- Two a year, one for each shoulder of a small penguin robot. The piece holds a soft flipper to the body without crushing it.
- Datum: the body's side face on the screw's axis; x points outward.
- Body: a flat aluminium bar at x 0, with an M3 thread. The screw pulls with about 500 N.
- Flipper: 2 mm foam against the bar, with a 4.6 mm hole. It should be squeezed by about a quarter, to grip yet still flex.
- Outside: the next piece in the stack, a circuit board on one side, must bear firmly at x 3.5.
- Room: a wall runs past 4 mm above the axis, from x 0.8 to 2.8.
- The flipper gets pushed upward at each step.

The screw's pull has to bypass the foam, so a neck passes through the flipper and stands on the bar. At 1.5 mm long it stops the flange there and leaves 2 mm foam squeezed by a quarter, however hard the screw is turned.

The neck is 4.5 mm across, for the 4.6 mm hole, with a 3.2 mm bore for the M3 screw. Inside its chamfer the end has 5.8 mm², so 500 N presses with 86 MPa. PVC would give way under that; aluminium is far from yielding.

The flange is 6.5 mm across, which covers about 1 mm of foam all round the hole and stays 0.75 mm clear of the wall above. It is 2 mm thick, to put its outer face at x 3.5 for the next piece. A 0.15 mm chamfer on the neck helps it into the foam. Everything is round on one axis, so it is turned, drilled and parted off the bar in one go.

The part in FreeCAD (millimetres):

```python
"""Shoulder collar. Its neck stands on the body's bar, in the flipper's hole; the screw passes freely and clamps it.
The bar's face is z = 0, and z points outward: it is the brief's x."""

import FreeCAD as App
import Part
from FreeCAD import Vector

M3_CLEAR = 3.2
NECK_D, NECK_L, NECK_LEAD_IN = 4.5, 1.5, 0.15  # takes the shoulder screw's force and lets the foam be squeezed by a quarter
FLANGE_D, FLANGE_L = 6.5, 2  # of the shoulder collar, outside the foam

neck = Part.makeCylinder(NECK_D / 2, NECK_L)
flange = Part.makeCylinder(FLANGE_D / 2, FLANGE_L, Vector(0, 0, NECK_L))
hole = Part.makeCylinder(M3_CLEAR / 2, NECK_L + FLANGE_L + 2, Vector(0, 0, -1))
collar = neck.fuse(flange).cut(hole).removeSplitter()

rims = [e for e in collar.Edges if abs(e.CenterOfMass.z) < 0.01]
collar = collar.makeChamfer(NECK_LEAD_IN, [max(rims, key=lambda rim: rim.Length)])

result = collar
Part.show(result)
```
